- Closes the underside of a robot's foot and carries its electronics, which are built up on it before it goes in.
- Datum: the foot's vertical axis; front is −y, angles from +x, seen from above.
- Recess in the foot: 106 across and 4.3 deep, interrupted by four solid 12 mm feet, blended into its wall with a radius of 6.5, on a 96 circle at −25, 60, 120 and 205°. A panel seal bounds it in front at y −44.1.
- The foot has five M3 threads on a 94 circle at 25, 90, 155, 222 and 318°. Between the plate and the recess's floor lies a 1 mm rubber gasket, and a 0.8 mm washer on each screw limits its squeeze. The underside must stay clear of the table, so no head may stand out.
- Four M3 posts with 3 mm studs at (±26, −18) and (±20, 25).
- A braking resistor, 49 × 36 × 1, lies at (0, 3) under one M3 × 4 screw. It gives off 300 W for up to 2 s.
- Dust and splashes from below. 1,500 a year.

Everything here lies in one plane, so a flat sheet does the job. I laser-cut it from 5052 aluminium, drill threads and countersinks in a jig, and tumble off the burrs.

The thickness is 3 mm. That gives the 3 mm post studs and the resistor's screw their full thread without anything standing out below. With the 0.8 washers over it, the plate stays 0.5 clear of the table. It also soaks up the braking heat: the plate weighs about 62 g, so 600 J warms it by some 11 K.

The outline follows the recess with 0.2 clearance: 105.6 across, notched round the four feet, and cut straight at y −44.1 where it meets the panel's seal. Rounded corners beside the notches match the blended feet.

Five countersunk holes put the M3 heads 0.1 below the surface.

The gasket keeps dust and splashes out at the rim. The five threads for posts and resistor go right through the plate, so the studs and the screw go in with thread locker, which seals them.

CAD program (build123d, mm):

```python
"""Bottom plate."""

import math
from functools import cache
from build123d import *

CLEARANCE = {2: 2.4, 2.5: 2.9, 3: 3.4, 4: 4.5, 5: 5.5}
SUNK_HEAD, SINK = 2.24, 0.1  # ISO 10642: head over shank, and how far it lies under the surface
GASKET_SQUEEZED = 0.4
BOLT_CIRCLE = 96
BOLT_ANGLES = (-25, 60, 120, 205)
PANEL = 2
PANEL_Y = -46.5
FRONT = PANEL_Y + PANEL + GASKET_SQUEEZED
BOTTOM = 3
BOTTOM_RECESS = 106
BOTTOM_PLAY = 0.4
BOTTOM_CIRCLE = 94
BOTTOM_ANGLES = (25, 90, 155, 222, 318)
FOOT = 12
FOOT_BLEND = 6.5
POSTS = [(-26, -18), (26, -18), (20, 25), (-20, 25)]
RESISTOR_AT = (0, 3)


def chamfered(corners):
    """The points of a closed outline through (diameter, z) corners; a third number is that corner's chamfer."""
    points = []
    for before, (d, z, *cut), after in zip(corners[-1:] + corners, corners, corners[1:] + corners[:1]):
        for other in (before, after) if cut else ():
            share = cut[0] / math.hypot((other[0] - d) / 2, other[1] - z)
            points.append((d + (other[0] - d) * share, z + (other[1] - z) * share))
        points += [] if cut else [(d, z)]
    return points


def half_section(corners):
    """The sketch to revolve about Z."""
    return Face(Wire.make_polygon([(d / 2, 0, z) for d, z in chamfered(corners)]))


def turned(corners):
    return Solid.revolve(half_section(corners), 360, Axis.Z)


def countersunk(thread, depth, over=0.0):
    """A clearance hole for a countersunk screw, down from z = 0; its cone goes on up by over."""
    top, hole = SUNK_HEAD * thread + 2 * SINK, CLEARANCE[thread]
    return turned([(0, over), (top + 2 * over, over), (hole, (hole - top) / 2), (hole, -depth), (0, -depth)])


def on_circle(d, z, angles, down=False):
    """Places on a bolt circle, looking up, or down."""
    return [Rot(0, 0, a) * Pos(d / 2, 0, z) * Rot(180 * down, 0, 0) for a in angles]


def recess_sketch(play=0.0):
    """The bottom plate's recess, round the four feet."""
    with BuildSketch() as sketch:
        Circle((BOTTOM_RECESS - play) / 2)
        with Locations(on_circle(BOLT_CIRCLE, 0, BOLT_ANGLES)):
            Circle((FOOT + play) / 2, mode=Mode.SUBTRACT)
        fillet([corner for corner in sketch.vertices() if abs(corner.Y) > 1], FOOT_BLEND - play / 2)
    return sketch.sketch


def bottom_sketch():
    """The bottom plate's outline; its front edge bears on the panel's gasket."""
    return recess_sketch(BOTTOM_PLAY) - Pos(0, FRONT) * Rectangle(BOTTOM_RECESS, 20, align=(Align.CENTER, Align.MAX))


@cache
def make_bottom_plate():
    """Closes the base, and carries the boards and the chopper's resistor."""
    outline = bottom_sketch()
    with BuildPart() as part:
        with BuildSketch():
            add(outline)
            with Locations(*POSTS, RESISTOR_AT):
                Circle(3 / 2, mode=Mode.SUBTRACT)  # M3
        extrude(amount=BOTTOM)
        with Locations(on_circle(BOTTOM_CIRCLE, 0, BOTTOM_ANGLES, down=True)):
            add(countersunk(3, BOTTOM), mode=Mode.SUBTRACT)
    return part.part


result = make_bottom_plate()
```
